- Finger control on a motor controller: turning it jogs the axis, pushing it halts the axis.
- Shaft: 6 mm, with a flat 1.5 mm from its axis over the last 6.5 mm. It moves 0.5 mm when pushed.
- The panel nut's face is 10 mm behind the shaft's tip. A fixed 7 mm bush round the shaft stands out of it, and ends 8.5 mm behind the tip.
- An arm swings past 17 mm from the shaft's axis.
- Finger loads only, many small turns; it must not slip or work loose.
- Dim laboratory, so it should be easy to find.
- Two in each product, 120 a year.

The swinging arm passes 17 mm from the axis, so a 12 mm diameter leaves 11 mm between knob and arm. The knob is 11 mm long, turned from 6061 and knurled for grip. It is left in plain aluminium, which shows up against a dark panel.

It goes 7.5 mm onto the shaft and so stands 1 mm off the bush, enough for the 0.5 mm push. The 6.05 mm bore is blind and 8.8 mm deep. The shaft's tip doesn't reach its end, and the finger meets a closed face.

An M3 set screw 4 mm from the inner end lands on the flat. It carries both the turn and the push. The rims are chamfered 0.5 mm.

The part in build123d (millimetres):

```python
"""Jog knob. Its inner end lies on z = 0, 7.5 mm behind the shaft's tip, and +z points away from the panel."""

import math
from build123d import *

EDGE = 0.5  # chamfer on the knob's rims
LEAD_IN = 0.3  # chamfer at the bore's mouth
JOG_SHAFT = 6
JOG_KNOB = (12, 11)
JOG_BORE = JOG_SHAFT + 0.05


def turned(*profile):
    """A solid of revolution about z from (diameter, z) corners."""
    with BuildPart(mode=Mode.PRIVATE) as part:
        with BuildSketch(Plane.XZ):
            Polygon(*[(d / 2, z) for d, z in profile], align=None)
        revolve(axis=Axis.Z)
    return part.part


def drilled(d, depth, mouth=0):
    """A hole down from z = 0 with a 140 degree point, and a 90 degree mouth of that diameter."""
    top = [(mouth, 0), (d, (d - mouth) / 2)] if mouth else [(d, 0)]
    return turned((0, 0), *top, (d, -depth), (0, -depth - d / 2 * math.tan(math.radians(20))))


def facing(point, normal):
    """A place whose z axis is the outward normal of a face."""
    return Location(Plane(point, z_dir=normal))


def cut(tool, places):
    with Locations(*places):
        add(tool, mode=Mode.SUBTRACT)


KNOB_SCREW_Z, KNOB_CAP = 4, 2.2


def knob(d, length, bore, depth):
    """A knob on z = 0, with the hole for an M3 set screw toward +x. The knurl on its outside isn't drawn."""
    with BuildPart(mode=Mode.PRIVATE) as part:
        add(turned((0, 0), (d - 2 * EDGE, 0), (d, EDGE), (d, length - EDGE), (d - 2 * EDGE, length), (0, length)))
        cut(drilled(bore, depth, bore + 2 * LEAD_IN), [facing((0, 0, 0), (0, 0, -1))])
        cut(drilled(3, d / 2 - 1), [facing((d / 2, 0, KNOB_SCREW_Z), (1, 0, 0))])
    return part.part


result = knob(*JOG_KNOB, JOG_BORE, JOG_KNOB[1] - KNOB_CAP)
```
